Two V-packings seal a 55 mm ceramic plunger in a 72 mm bore, against sea water at 83 bar. We need the ring that spreads their lips evenly and passes the spring load on to them. 900 a year.

Datum: the plane of the front packing's lip edges; forward is toward the pressure.
- Packing: its open groove is a 90° vee, 4.25 mm deep, centred on a 63.5 mm circle.
- Spring carrier: a fixed ring whose face is 10 mm ahead. Eight springs, 5 mm wide on a 64 mm circle, stand 7 mm out of it when free. Each has 4.4 N/mm.

The springs should press with at least 120 N in all when new, and still press after the packings have settled by 3 mm. Water must get past to the lips. The plunger slides at up to 2.3 m/s and mustn't be scratched.

The rear face is a ridge that fills the packing's vee: 90°, 4.25 mm high, on the 63.5 mm circle. It pushes both lips outward alike. The front face is flat for the springs.

Thickness at the edges sets the spring load. At 7 mm the gap to the carrier is 3 mm, so each spring is pressed in by 4 mm: 8 × 4.4 × 4 = 141 N. After 3 mm of settling, 1 mm is left, and they still give 35 N.

The ring is guided by the bore, not by the plunger. It is 71.9 mm outside, so it can shift only 0.05 mm, while its 56 mm hole stands 0.5 mm clear of the ceramic. Steel can't reach the plunger, and the same gap lets the water in to load the lips.

Sea water and point loads from springs call for 316 stainless, turned in one chucking.

The part in CadQuery (millimetres):

```python
"""Male adapter."""

import cadquery as cq

GLAND_D = 72
PLUNGER_D = 55
RING_BORE = 56
VEE = (GLAND_D - PLUNGER_D) / 4
MALE_H = 7

d = GLAND_D - 0.1
middle = (GLAND_D + PLUNGER_D) / 2


def lean(at):
    """Height of the vee face at a diameter."""
    return -VEE * (1 - abs(at - middle) / (GLAND_D - middle))


# a ring whose back face dips toward -z in a vee
result = (
    cq.Workplane("XZ")
    .polyline([
        (RING_BORE / 2, lean(RING_BORE)),
        (middle / 2, lean(middle)),
        (d / 2, lean(d)),
        (d / 2, MALE_H),
        (RING_BORE / 2, MALE_H),
    ])
    .close()
    .revolve(360, (0, 0, 0), (0, 1, 0))
)
```
